House vacuum, 40 to 50 kPa below the room, has to be shared among three wafer grippers: two ends of a robot's blade and an aligner's chuck. Please design the part that distributes it.

It mounts on a vertical plate, with M4 fixing points 54 mm left and right of the datum, the centre of its back. On its front it carries three valves, at -35, 0 and 35 mm across and 16 mm below centre. Each measures 16 x 34 mm, with M3 screws 26 mm apart and two ports 10 mm apart, supply below. An M5 vacuum switch, 16 mm across, sits 18 mm above centre over each valve. Three M5 filters leave upward; an M10 x 1 fitting enters from the right.

Each switch trips at 30 kPa and must tell a held wafer from open pads. A circuit board ends 110 mm to the left, and a wiring duct starts 110 mm above. Yearly quantity: 20.

One drilled block replaces a tangle of tees and hoses. It measures 120 x 70 x 20 mm: the height takes a valve with its switch above, the length three valves between the fixing screws. It is milled from 6061-T6, drilled in a jig and anodised.

A 9 mm supply gallery runs in from the right under all three lower ports. From the top edge, three 4.2 mm bores each join a valve's working port, its switch and its filter. They lie nearer the back than the gallery and stop 3.7 mm short of it. Every airway opens under a valve or into a screwed-in part, so no plugs are needed that could leak.

Between gallery and valve the hole is only 0.6 mm. With the pads open, air enters faster than this hole draws it off, and the switch sees little vacuum; a wafer closes the pads and the vacuum builds up. I estimate 19 and 45 kPa, either side of the 30 kPa threshold, still to be tested.

The model, in CadQuery:

```python
"""Vacuum manifold, drawn lying on its back: z points out of the plate and y (BACK) up it, so TOP is the front with the valves."""

import cadquery as cq

VALVE_X = (-35, 0, 35)
INLET_THREAD, GALLERY_Z = 10, 12  # M10 x 1
ORIFICE = 0.6  # before each valve: its switch, set to 30 kPa, sees 19 with the pads open and 45 with a wafer
CLEAR = {2: 2.4, 2.5: 2.9, 3: 3.4, 4: 4.5, 5: 5.5, 6: 6.6, 8: 9}
RIGHT = (1, 0, 0)
BACK = (0, 1, 0)

MANIFOLD_HOLES = [(-54, 0), (54, 0)]
VALVE_HOLES = (-13, 13)
MANIFOLD_L, MANIFOLD_W, MANIFOLD_T = 120, 70, 20
VALVES = [(x, -16) for x in VALVE_X]
VACUUM_SWITCHES = [(x, 18) for x in VALVE_X]
VACUUM_OUTLETS = cq.Workplane(cq.Plane((0, MANIFOLD_W / 2, 8), RIGHT, BACK))
VACUUM_INLET = cq.Workplane("YZ", origin=(MANIFOLD_L / 2, -21, GALLERY_Z))
TOP = cq.Workplane("XY", origin=(0, 0, MANIFOLD_T))

supply, work = -5, 5

manifold = (
    cq.Workplane("XY")
    .box(MANIFOLD_L, MANIFOLD_W, MANIFOLD_T, centered=(True, True, False))
    # supply gallery
    .copyWorkplane(VACUUM_INLET)
    .pushPoints([(0, 0)])
    .cboreHole(INLET_THREAD - 1, INLET_THREAD, 8, MANIFOLD_L / 2 - VALVE_X[0] + 2)
    .copyWorkplane(VACUUM_OUTLETS)
    .pushPoints([(x, 0) for x in VALVE_X])
    .cboreHole(4.2, 5, 6, MANIFOLD_W / 2 + 13)
    .copyWorkplane(TOP)
    .pushPoints([(x, y + supply) for x, y in VALVES])
    .hole(ORIFICE, MANIFOLD_T - GALLERY_Z)
    .pushPoints([(x, y + work) for x, y in VALVES])
    .hole(2.5, MANIFOLD_T - 8)
    .pushPoints(VACUUM_SWITCHES)
    .cboreHole(2.5, 5, 6, MANIFOLD_T - 8)
    .pushPoints([(x, y + dy) for x, y in VALVES for dy in VALVE_HOLES])
    .hole(3, 6.5)
    .pushPoints(MANIFOLD_HOLES)
    .hole(CLEAR[4])
)

result = manifold
```
